In a crash, a drone's camera plate may try to pull off its soft rubber dampers; a cap on each damper has to stop that. The damper's top face is the datum. It is 8.6 mm wide with a 3.6 mm bore, and its neck passes through a 5.6 mm hole in the plate 1 mm below. Inside the bore, 0.8 mm down, stands the flat end of a 3.8 mm metal pin with an M2 thread on its axis. The cap and pin together may have to hold 50 N, and joining them must not squash the rubber. The cap is in plain view and gets touched. Annual quantity: 20,000.

The cap has to be wider than the plate's 5.6 mm hole and clamp to the pin without loading the rubber. Its 8.6 mm disc covers the damper's top. A spigot, 3.5 mm wide and 0.8 mm long, drops into the bore and stands on the pin, so the screw draws metal against metal and the rubber keeps its shape.

Turning suits a piece that is round throughout, and 7075-T6 keeps it light and strong. A 2.2 mm hole with a 4.5 mm countersink takes a flat-headed M2 screw, which ends level with the top.

The outside slopes from a 0.5 mm rim to a 5.4 mm top at 1.8 mm height. That leaves a narrow land round the screw head and no sharp step for a hand or strap to catch.

The part in CadQuery (millimetres):

```python
"""Damper cap."""

import cadquery as cq

M2_CLEAR = 2.2
SUNK_D = 4.5
CAP_D, CAP_TOP_D, CAP_H, CAP_RIM = 8.6, 5.4, 1.8, 0.5
CAP_SPIGOT = 0.8
CAP_SPIGOT_D = 3.5


def turned(rows):
    """A round piece, from rows of radius, z."""
    return cq.Workplane("XZ").polyline(rows).close().revolve(360, (0, 0, 0), (0, 1, 0))


spigot = CAP_SPIGOT_D / 2
cap = turned([(M2_CLEAR / 2, -CAP_SPIGOT), (spigot, -CAP_SPIGOT), (spigot, 0), (CAP_D / 2, 0), (CAP_D / 2, CAP_RIM),
              (CAP_TOP_D / 2, CAP_H), (SUNK_D / 2, CAP_H), (M2_CLEAR / 2, CAP_H - (SUNK_D - M2_CLEAR) / 2)])

result = cap
```
